We need one handle for a welded handlebar. It starts from a horizontal tube 22 mm in diameter and points toward the operator and down, 52° below horizontal, square to that tube.

The hand holds a bought rubber grip, 115 mm long, that stretches over a 22 mm bar and covers its end. The middle of the hand should be about 210 mm from the horizontal tube's axis. The operator pulls with up to 200 N in any direction, and the handle is used every minute over two shifts. A level brace of the same 22 mm tube meets the horizontal tube at the same point, from the side away from the operator. Behind the handle lies a drum 370 mm in diameter, its axis parallel to the horizontal tube, 95 mm farther from the operator and 261 mm lower. Make six a year.

With the direction given, this is a straight piece of tube: it passes the drum at 40 mm, and the grip's thick upper end still leaves 34 mm for the fingers. The rubber grip asks for 22 mm outside. With a 2.5 mm wall in S355, 200 N at the very end gives 54 N m at the root and 80 MPa, low enough for a handle pulled all day.

It ends 270 mm from the horizontal tube's axis, so the grip covers the last 110 mm or so and the hand's middle falls near 215 mm.

The upper end is notched in a jig to the horizontal tube's 22 mm round. The notch's ears stop 8 mm from that tube's axis, which keeps them about 5 mm from the brace's end, if that is cut back alike; full ears would run into it. At each side this leaves a gap of 0.7 mm at the tube's inside and 2.6 mm at its outside, which the weld fills on its way round. Sawing and notching are the only cuts; paint follows with the welded handlebar.

CAD program (CadQuery, mm):

```python
"""Grip bar."""

import cadquery as cq

BAR_D = 22
BAR_WALL = 2.5
NOTCH_EAR = 8
FRONT_GRIP_L = 270


def make_grip_bar():
    """Runs along z from the horizontal tube's axis, which is the x axis here, to the handle's lower end; notched to sit on that tube."""
    notch = cq.Workplane("YZ").circle(BAR_D / 2).extrude(BAR_D, both=True)
    return (
        cq.Workplane("XY")
        .workplane(offset=NOTCH_EAR)
        .circle(BAR_D / 2)
        .circle(BAR_D / 2 - BAR_WALL)
        .extrude(FRONT_GRIP_L - NOTCH_EAR)
        .cut(notch)
    )


result = make_grip_bar()
```
